- Part of the end stop for a robot's turning base. A steel pin is struck sideways and crushes a curved plastic pad between two cast abutments. This part keeps the pad down, ties the abutments together and keeps the pin from moving inward.
- Datum: the turning axis, and the level top of pad and abutments. Angles are from the resting pin.
- Pad: radius 71.5 to 90.5 mm, out to 60° each way.
- Abutments: 60° to 72° each way, from radius 76 outward, with M5 threads at radius 82, ±66°.
- Pin: 14 mm across, upright at radius 81; it swings up to 29 mm either way.
- Above: a lug sweeps round 9 mm over the datum. Inside: a turning hub of 61 mm radius.
- It goes in from above through a bore of 91 mm radius.
- Blow on the pin: 14.5 kN, rare.
- Dry, closed base; 400 a year.

A flat arc is all this needs, so it is laser-cut from 4 mm S235 and zinc plated. The outer radius of 90.5 mm passes the 91 mm bore. The inner radius of 65 mm clears the hub by 4 mm.

A gap open to the outside lets the pin swing. It runs 35° each way. At 29 mm of travel the pin's flank is only at about 24°, so it never strikes the gap's ends. The gap's inner edge lies 0.3 mm from the resting pin and stops it from moving inward.

That leaves a strip 8.7 mm wide joining the two halves. A pull between the screws bends it, as its middle lies 69.4 − 82 × cos 66° = 36 mm off the line between them. With a section of 35 mm² and a modulus of 4 × 8.7² / 6 = 50 mm³, it yields at 235 / (36 / 50 + 1 / 35) = 0.3 kN, about 2% of the blow. So it can't tie the abutments together against the blow: each must carry the 14.5 kN alone.

The lug passes 5 mm above the plate, and an M5 cap head is 5 mm high. The two holes are therefore countersunk. Corners are rounded to 4 mm.

CAD program (FreeCAD, mm):

```python
"""J1 stop keeper. The resting pin lies toward -x, at 180 degrees."""

import math
import FreeCAD as App
import Part
from FreeCAD import Vector

UP = Vector(0, 0, 1)
BASE_R = 102


def polar(r, angle, centre=(0, 0)):
    return (centre[0] + r * math.cos(math.radians(angle)), centre[1] + r * math.sin(math.radians(angle)))


BASE_LIP_R = 91
STOP_R = 81
STOP_PIN = (14, 100)
STOP_PAD_R = (71.5, BASE_LIP_R - 0.5)
STOP_PAD_ANGLE = 60
STOP_ABUTMENT = 12
STOP_SWING = 30
KEEPER_R = 65
KEEPER_T = 4
STOP_SCREWS = [polar(82, 180 + side * (STOP_PAD_ANGLE + STOP_ABUTMENT / 2)) for side in (1, -1)]
CLEAR = {3: 3.4, 4: 4.5, 5: 5.5, 6: 6.6, 8: 9, 10: 11}


def on_level(z, points):
    return [Vector(x, y, z) for x, y in points]


def countersunk(spots, size, depth):
    """For ISO 10642 screws."""
    r, head_r, top = CLEAR[size] / 2, 2.25 * size / 2, 0.01
    section = [(0, top), (head_r + top, top), (r, r - head_r), (r, -depth), (0, -depth), (0, top)]
    profile = Part.Face(Part.makePolygon([Vector(x, 0, z) for x, z in section]))
    cutter = profile.revolve(Vector(0, 0, 0), UP, 360)
    return [cutter.translated(spot) for spot in spots]


def sector(r0, r1, middle, half, height):
    """A piece of a ring, reaching half degrees to either side of a direction."""
    piece = Part.makeCylinder(r1, height, Vector(0, 0, 0), UP, 2 * half)
    piece.rotate(Vector(0, 0, 0), UP, middle - half)
    return piece.cut(Part.makeCylinder(r0, height))


def keeper_blank():
    blank = sector(KEEPER_R, STOP_PAD_R[1], 180, STOP_PAD_ANGLE + STOP_ABUTMENT, KEEPER_T)
    swing = STOP_SWING + math.degrees(STOP_PIN[0] / 2 / STOP_R)
    blank = blank.cut(sector(STOP_R - STOP_PIN[0] / 2 - 0.3, BASE_R, 180, swing, KEEPER_T))
    upright = [e for e in blank.Edges if e.BoundBox.ZLength > KEEPER_T / 2]
    return blank.makeFillet(4, upright)


KEEPER_CUTS = countersunk(on_level(KEEPER_T, STOP_SCREWS), 5, KEEPER_T)

keeper = keeper_blank()
for c in KEEPER_CUTS:
    keeper = keeper.cut(c)

result = keeper
Part.show(result)
```
